Four coils magnetise the rotor of a four-pole alternator. Heights are measured from the shaft's axis.

- The pole is 120 mm wide and 380 mm long, with a 4 mm copper plate on each end, which is only 110 mm wide inside the coil.
- The coil sits between the hub's face at 88 mm and the underside of the pole shoe at 128 mm. The shoe reaches 95 mm to each side of the pole's centre.
- The next poles stand at 90°. An M10 bolt runs down the middle between neighbouring coils, toward the shaft, and pulls in a wedge that bears on their flat sides.
- Needed: about 5,100 ampere-turns at 46 A.
- The rotor turns at 1,500 rpm, in a stream of cooling air.
- 160 a year.

The shoe is wider than the pole, so a finished coil can't be slipped on. It is wound in place from flat copper strip, which fills the room better than round wire. 112 turns of 3.55 × 2 mm, which is 6.74 mm² with its rounded corners, give 5,150 ampere-turns at 6.8 A/mm². Enamel adds 0.1 mm to the strip each way, and the section of 29 × 37 mm also holds 0.5 mm of insulation on the pole and 1 mm under the shoe. That leaves room for 13 layers of 9 turns, less 5 turns at the chamfer. Of a strip 4 mm wide only 8 turns would go into a layer, at most 104 in all, which is too few. 6.8 A/mm² is much for so thick a coil, so a heat run must show that its insulation stands it.

The sides are 29 mm thick and lie wholly under the shoe's 35 mm overhang. That matters because the coil, about 8 kg, presses outward with 8 × 157² × 0.11 = 22 kN. Spread over both sides, that is 1.0 MPa. At the inner end, 3 mm stay free above the hub for insulation.

The window is 390 mm long, so it clears each end plate by 1 mm.

The inner outside edge is chamfered by 9 mm. Without this, neighbouring coils would come within 3 mm of each other. With it, a channel nearly 16 mm wide lets the M10 bolt pass.

CAD program (CadQuery, mm):

```python
"""Field coil."""

import cadquery as cq

CORE_L = 380
POLE_W = 120
SHOE_UNDER = 128

COIL_SIDE, COIL_FOOT, COIL_STEP = POLE_W / 2 + 29, POLE_W / 2 + 31, 9

build, height = COIL_SIDE - POLE_W / 2, SHOE_UNDER - COIL_FOOT

coil = (
    cq.Workplane("XY", origin=(0, 0, COIL_FOOT))
    .rect(CORE_L + 2 * (build + 5), 2 * COIL_SIDE)
    .extrude(height)
    .edges("|Z")
    .fillet(build + 5)
    .faces("<Z")
    .edges()
    .chamfer(COIL_STEP)
)

opening = (
    cq.Workplane("XY", origin=(0, 0, COIL_FOOT))
    .rect(CORE_L + 2 * 5, POLE_W)
    .extrude(height)
    .edges("|Z")
    .fillet(5)
)

result = coil.cut(opening)
```
